A tap changer's spring drive is built on this horizontal part, inside a dry housing of 520 mm bore; 100 a year. Positions (x, y) in mm are from the vertical switch shaft.

- Four deck pillars, 14 mm spigots: 390 mm circle, at 45°.
- Crank bearing housing, 60 mm: (0, −120), exact to the pillars.
- Spring post, 30 mm: (0, 120); pulls 285 N, 82 mm above.
- Brake housing below: (−61, −85) to (−139, −40); pushes 545 N.
- Motor pillars, 14 mm spigots: (165, −95), (165, −40), (85, 20).
- Pipes passing: 26.9 mm at (−130, 0), 16 mm at (150, 0), 60.3 mm at (88, 119).
- M4 screws: sensor (0, ±24); terminals (−109, 165), (67, 165); switches (±12.7, −16), (68.6, ±65.5), (83.5, ±45).
- Wires pass down near (138, 90).

Position marks turn below at 66 mm radius and are read from above through a window at (−35, 70).

Everything meets one plane, so I use one flat disc, 430 mm across and 15 mm thick, in zinc-plated S235. It clears the housing by 45 mm all round.

The spring's pull acts about 90 mm above mid-plate and makes 26 N m. Over a 200 mm width that is only 3.4 MPa; the thickness serves stiffness and gives the welded post and bearing housing a deep seat.

Cutting makes the outline and large openings. The pillar holes are then reamed to 14 mm, and the bearing housing's hole, cut undersize, is bored to 60 mm in the same clamping, because together they locate the crank 120 mm from the switch shaft. Pipe holes are 32, 20 and 66 mm, leaving at least 2 mm all round. A 20 mm hole takes a grommet for the wires.

A 50 mm opening shows the position marks. A finger of the plate reaches into it along the 117° line and serves as the index, so no separate pointer can shift.

The part in FreeCAD (millimetres):

```python
"""Drive frame."""

import math

import FreeCAD as App
import Part
from FreeCAD import Vector

RISER_X = -130
SUCTION_AT = (150, 0)
SIGHT_AT = (-35, 70)
DUCT_AT = (88, 119)
DUCT_HOLE = 66
RISER_HOLE = 32
TAPS = 9
TAP_ANGLE = 36
GENEVA_C = 120
TICK_R = 66
TICK_L = 14
TICK_W = 2
TICK_BEARING = 117
INDEX_L = 32
INDEX_W = 22
CRANK_BOSS_D = 60
DOG_D = 12
FRAME_Z = 1990
FRAME_T = 15
FRAME_D = 430
PILLAR_PCD = 390
PILLAR_SPIGOT_D = 14
FRAME_TOP = FRAME_Z + FRAME_T
DOG_R = 55
SPRING_POST_D = 30
SPRING_Y1 = 120
SHELF_POSTS = [(165, -95), (165, -40), (85, 20)]
LIMIT_PIN_AT = (-45, 0)
PLUNGER_PUSH = 2
STEP_CAM_W = 12
SWITCH_HOLES = [(-45, -12.7), (-45, 12.7)]
SENSOR_HOLES = [(0, -24), (0, 24)]
HEAD_BLOCK_X = -21
HEAD_BLOCK_Y = 165
HEAD_BLOCK_EAR = 88
GROMMET_AT = (138, 90)
GROMMET_D = 20
HEAD_BLOCK_HOLES = [(HEAD_BLOCK_X + x, HEAD_BLOCK_Y) for x in (-HEAD_BLOCK_EAR, HEAD_BLOCK_EAR)]
FLIP = App.Rotation(Vector(1, 0, 0), 180)


def polar(r, angle):
    return r * math.cos(math.radians(angle)), r * math.sin(math.radians(angle))


def circle_of(count, pcd, start=None):
    """Points on a pitch circle, astride the axes unless a start angle is given."""
    return [polar(pcd / 2, (180 / count if start is None else start) + k * 360 / count) for k in range(count)]


def turn(angle):
    return App.Rotation(Vector(0, 0, 1), angle)


def spread(places, points):
    return [place.multVec(Vector(x, y, 0)) for place in places for x, y in points]


def both_sides(half):
    return [*half, *[(x, -y) for x, y in reversed(half)]]


TAP_BEARINGS = [(k - (TAPS - 1) / 2) * TAP_ANGLE for k in range(TAPS)]
PILLAR_XYS = circle_of(4, PILLAR_PCD)
LIMIT_SWITCHES = [
    App.Placement(Vector(), turn(angle))
    * App.Placement(Vector(LIMIT_PIN_AT[0] - DOG_D / 2 + PLUNGER_PUSH, 0, FRAME_Z), FLIP)
    for angle in (TAP_BEARINGS[0], TAP_BEARINGS[-1])
]
STEP_SWITCH = App.Placement(Vector(0, DOG_R + STEP_CAM_W / 2 - PLUNGER_PUSH - GENEVA_C, FRAME_TOP), turn(-90))
FRAME_SWITCH_HOLES = [(p.x, p.y) for p in spread([*LIMIT_SWITCHES, STEP_SWITCH], SWITCH_HOLES)]
FRAME_THREADS = FRAME_SWITCH_HOLES + HEAD_BLOCK_HOLES + SENSOR_HOLES


def make_drive_frame():
    holes = [(PILLAR_SPIGOT_D, PILLAR_XYS + SHELF_POSTS), (CRANK_BOSS_D, [(0, -GENEVA_C)]), (SPRING_POST_D, [(0, SPRING_Y1)]), (RISER_HOLE, [(RISER_X, 0)]), (20, [SUCTION_AT]),
             (DUCT_HOLE, [DUCT_AT]), (50, [SIGHT_AT]), (GROMMET_D, [GROMMET_AT]), (4, FRAME_THREADS)]
    plate = Part.makeCylinder(FRAME_D / 2, FRAME_T)
    plate = plate.cut([Part.makeCylinder(d / 2, FRAME_T + 2, Vector(x, y, -1)) for d, points in holes for x, y in points])

    # the index for the position ticks
    outline = [Vector(x, y, 0) for x, y in both_sides([(0, TICK_W), (INDEX_L, INDEX_W / 2)])]
    index = Part.Face(Part.makePolygon([*outline, outline[0]])).extrude(Vector(0, 0, FRAME_T))
    index.Placement = App.Placement(Vector(*polar(TICK_R + TICK_L / 2, TICK_BEARING), 0), turn(TICK_BEARING))
    return plate.fuse(index).removeSplitter()


result = make_drive_frame()
Part.show(result)
```
